Under a pool's sand floor lie hollow steel feet whose inner ends are open, and this piece keeps the sand from running into them and leaving a hollow under the liner. The foot is a channel 51.4 mm wide and 76.4 mm high inside, with a slot 24.7 mm wide along its underside; a nut under its roof begins 82 mm from the open end. The piece carries no load, must go in by hand and stay there in wet soil, and 18,000 are needed a year.

A plug that only has to stop sand can be the plainest thing there is: a block of polystyrene foam, sawn from board. Foam doesn't rot, and it gives enough to hold itself without any fixing.

I cut it 52.9 × 77.9 mm, which is 1.5 mm more than the channel each way. Pushed in, it is squeezed against both sides, the roof and the lips, and so closes the gaps round its edge. The slot underneath needs no tongue, since the block spans it.

The length is 75 mm. That is as much as fits before the nut, with 7 mm to spare, and it gives the block a long grip so that it doesn't tilt as the sand is raked over it.

The model, in CadQuery:

```python
"""Filler."""

import cadquery as cq

TUBE_W = 50
TUBE_H = 75
SLEEVE_T = 2.66
SLEEVE_PLAY = 0.7
SLEEVE_W, SLEEVE_H = (size + 2 * (SLEEVE_PLAY + SLEEVE_T) for size in (TUBE_W, TUBE_H))
FILLER_L, FILLER_GRIP = 75, 1.5
FILLER = [size - 2 * SLEEVE_T + FILLER_GRIP for size in (SLEEVE_W, SLEEVE_H)]

filler = cq.Workplane("YZ").rect(*FILLER).extrude(FILLER_L)

result = filler
```
